Please design the side rail that carries a hand grip on our underwater camera vehicle and ties its front and rear shells together. Take the middle of the grip as datum, x along the vehicle, y outboard.

- Grip: reaches 87 mm each way, bored 10.2 mm on the datum axis. Its ribs, between 52.3 and 61.7 mm from the middle, leave only 8.7 mm in height and must stop it turning.
- Shells: one M4 screw each at x = ±242, driven inboard. Their 12 mm ears, each with a 6.5 mm steel sleeve round the screw, seat at y = 17.
- Lamp bracket: bored 10.1 mm on an axis at y = 13.5, from 160 to 226 mm from the middle, with an M4 screw at 166 mm, entering from outboard, 42 degrees below level. It may sit at either end.

A person may pull 120 N on the grip, upward or outward. It lives in salt water. One shape must serve all four corners; we need 8,000 a year.

The grip's axis lies 13.5 mm inboard of the lamp bracket's, so the rail is a 10 mm round bar, 494 mm long, cranked at 24 degrees on each side of the grip. The bends have a 32 mm radius. I use 6061, bent in the soft T4 temper, aged to T6 and hard anodised.

Two pairs of shallow flats, 8.6 mm apart, sit under the grip's ribs and key it. A pin hole there would remove metal where bending is greatest. With the whole 120 N on the ribs at one end, the moment is 120 x 185 x 299 / 484 = 13,700 N mm. Over 90 mm³ that is 152 MPa, a little over half of yield.

Each end has a flat 1.5 mm deep and 13 mm long, which puts the ear's seat at y = 17 on a face 7 mm wide. The M4 holes for shells and lamp bracket are tapped through at both ends, so one rail fits every corner.

The outer corner of each crank lies 152 mm from the middle, so its bend ends at 158.8 mm, 1.2 mm short of the lamp bracket's bore. With the cranks 4 mm farther out, the bend would end 2.8 mm inside the bore. At the bore's mouth, 160 mm from the middle, the bar would be 0.12 mm off the axis where the bore allows 0.05 mm, and the bracket would bind before its screw hole lined up.

The model, in CadQuery:

```python
"""Rail."""

from math import cos, radians, sin, tan
import cadquery as cq

RAIL_D = 10
RAIL_END = 247
RAIL_Y = 137.5
RAIL_SEAT, RAIL_SEAT_L = 1.5, 13  # a flat on each end seats the ear and the whole face of its sleeve
SEAT_Y = RAIL_Y + RAIL_D / 2 - RAIL_SEAT
CRANK_X, CRANK_ANGLE, CRANK_R = 152, 24, 32  # the outer bend ends at 158.8, short of the lamp bracket's bore at 160
CORNER_X = 242  # the four side screws of each shell
GRIP_Y = 124
GRIP_RIBS = (-61, -57, -53, 53, 57, 61)
GRIP_KEY, GRIP_KEY_X, GRIP_KEY_L = 8.6, GRIP_RIBS[-2], 9.6  # the ribs straddle two pairs of shallow flats, so the rail has no hole where it bends most
LAMP_X = -178
LAMP_LEAN = 42
SLEEVE_SCREW_X = 12


def rail_path():
    y, angle = RAIL_Y - GRIP_Y, radians(CRANK_ANGLE)
    inner = CRANK_X - y / tan(angle)
    t = CRANK_R * tan(angle / 2)  # from each corner to the ends of its bend
    dx, dy = t * cos(angle), t * sin(angle)
    return (
        cq.Workplane("XY")
        .moveTo(-RAIL_END, y)
        .lineTo(-CRANK_X - t, y)
        .tangentArcPoint((-CRANK_X + dx, y - dy), relative=False)
        .lineTo(-inner - dx, dy)
        .tangentArcPoint((-inner + t, 0), relative=False)
        .lineTo(inner - t, 0)
        .tangentArcPoint((inner + dx, dy), relative=False)
        .lineTo(CRANK_X - dx, y - dy)
        .tangentArcPoint((CRANK_X + t, y), relative=False)
        .lineTo(RAIL_END, y)
        .wire()
    )


def rail_holes(x, way, d):
    """Tapped cross holes: a pair at -x and x, way in, thread."""
    plane = cq.Plane(origin=(0, RAIL_Y - GRIP_Y, 0), xDir=(1, 0, 0), normal=way)
    return cq.Workplane(plane).pushPoints([(-x, 0), (x, 0)]).circle(d / 2).extrude(RAIL_D / 2 + 1, both=True)


lean = radians(LAMP_LEAN)
grip_flats = (
    cq.Workplane("XZ")
    .rarray(2 * GRIP_KEY_X, GRIP_KEY + RAIL_D, 2, 2)
    .box(GRIP_KEY_L, RAIL_D, RAIL_D)
)
seats = (
    cq.Workplane("XY")
    .pushPoints([(s * RAIL_END, SEAT_Y - GRIP_Y + RAIL_D / 2) for s in (1, -1)])
    .box(2 * RAIL_SEAT_L, RAIL_D, RAIL_D)
)

result = (
    cq.Workplane("YZ", origin=(-RAIL_END, RAIL_Y - GRIP_Y, 0))
    .circle(RAIL_D / 2)
    .sweep(rail_path())
    .faces("<X or >X")
    .edges()
    .chamfer(1)
    .cut(rail_holes(CORNER_X, (0, -1, 0), 4))
    .cut(rail_holes(LAMP_X + SLEEVE_SCREW_X, (0, -cos(lean), sin(lean)), 4))
    .cut(grip_flats)
    .cut(seats)
)
```
